In a micro servo's gear train, this pinion runs on a hardened 2 mm spindle and drives a 30-tooth steel wheel of module 0.3, 20° and shift -0.58, 1.6 mm thick, at 6.2 mm centres. Stall puts 0.079 N m on it, which it receives from a 1.2 mm thick wheel fixed round its lower end. Measured from that wheel's lower face, a fixed bearing collar reaches up to 0.2 mm inside the wheel and carries the pinion, the driven wheel lies from 1.55 to 3.15 mm, and a thrust washer rests on the pinion below an output gear at 3.8 mm; 20,000 a year, greased.

The spindle decides this pinion: a 2 mm bore needs a root large enough to leave metal round it. Eleven teeth with a shift of +0.75 put the root at 3.0 mm, so the rim is 0.5 mm.

On the teeth, 0.079 N m at a working radius of 1.66 mm is 48 N. Under that load the thin rim brings the root to an estimated 500 MPa, still to be tested. I therefore take 16MnCr5, hobbed and case-hardened.

The lower 0.9 mm is turned down to a toothed stub of 3.7 mm that keys into the wheel. It is 0.3 mm shorter than the wheel is thick, which leaves a recess for the collar to enter. The full teeth stand on the wheel's upper face and run on for 2.25 mm, past both faces of the driven wheel. The bore is finished once the wheel is on, because the press can close it.

CAD program (CadQuery, mm):

```python
"""Third pinion. z = 0 is its lower end, 0.3 mm above the lower face of its wheel."""

from math import acos, cos, pi, radians, sin, tan
import cadquery as cq

MODULE = 0.3
PRESSURE_ANGLE, BACKLASH = 20, 0.01  # off each gear; the shifts give the two fast meshes as much again
PINIONS = [(7, 0.55, 2.93), (8, 0.55, 3.25), (10, 0.6, 3.9), (11, 0.75, 4.26), (10, 0.6, 3.9)]  # teeth, shift, tip_d
FACES = [0.7, 0.9, 1.2, 1.6, 3]
WHEEL_Z = [16.55, 17.6, 18.85, 20.4, 22.65]
PINION_TOP = {1: 18.7, 2: 20.35, 3: 22.3, 4: 25.75}
STUB_D = {1: 2.6, 2: 3.3, 3: 3.7, 4: 3.3}  # a pinion's teeth, turned down, key it into its wheel
STUB_SHORT = {1: 0, 2: 0, 3: 0.3, 4: 0}  # the bush's collar enters the third wheel, and centres it until the spindle comes
BREAK = 0.1
MAIN_PIN_D = 1.5
SHORT_PIN_D = 1
SPINDLE_D = 2
MOTOR_SHAFT_D = 1
PINION_Z = {stage: WHEEL_Z[stage - 1] + short for stage, short in STUB_SHORT.items()}
PINION_BORE_D = [MOTOR_SHAFT_D, SHORT_PIN_D, MAIN_PIN_D, SPINDLE_D, MAIN_PIN_D]


def polar(radius, angle):
    return radius * cos(angle), radius * sin(angle)


def toothed(teeth, shift, tip_d):
    """The outline of an involute gear, with a tooth on +X."""
    alpha, step = radians(PRESSURE_ANGLE), 2 * pi / teeth
    pitch_r, tip = MODULE * teeth / 2, tip_d / 2
    base, root = pitch_r * cos(alpha), pitch_r + MODULE * (shift - 1.25)
    foot, thick = max(root, base), MODULE * (pi / 2 + 2 * shift * tan(alpha)) - BACKLASH

    def flank(side, radius, middle=0):
        roll = acos(min(1, base / radius))
        return polar(radius, middle + side * (thick / (2 * pitch_r) + tan(alpha) - alpha - tan(roll) + roll))

    radii = [foot + (tip - foot) * (k / 4) ** 2 for k in range(5)]
    outline = cq.Workplane("XY").moveTo(*flank(-1, root))
    for k in range(teeth):
        middle = k * step
        rise = [flank(-1, radius, middle) for radius in radii]
        fall = [flank(1, radius, middle) for radius in reversed(radii)]
        if foot > root:
            outline = outline.lineTo(*rise[0])
        outline = (
            outline.threePointArc(rise[1], rise[2])
            .threePointArc(rise[3], rise[4])
            .threePointArc(polar(tip, middle), fall[0])
            .threePointArc(fall[1], fall[2])
            .threePointArc(fall[3], fall[4])
        )
        if foot > root:
            outline = outline.lineTo(*flank(1, root, middle))
        outline = outline.threePointArc(polar(root, middle + step / 2), flank(-1, root, middle + step))
    return outline.close()


stage = 3

shoulder = FACES[stage - 1] - STUB_SHORT[stage]
teeth, shift, tip_d = PINIONS[stage]
stub_r, outside = STUB_D[stage] / 2, tip_d
turned_off = (
    cq.Workplane("XZ")
    .polyline([(stub_r - BREAK, 0), (outside, 0), (outside, shoulder), (stub_r, shoulder), (stub_r, BREAK)])
    .close()
    .revolve(360, (0, 0, 0), (0, 1, 0))
)

result = (
    toothed(teeth, shift, tip_d)
    .extrude(PINION_TOP[stage] - PINION_Z[stage])
    .cut(turned_off)
    .faces(">Z")
    .workplane(origin=(0, 0, 0))
    .hole(PINION_BORE_D[stage])
)
```
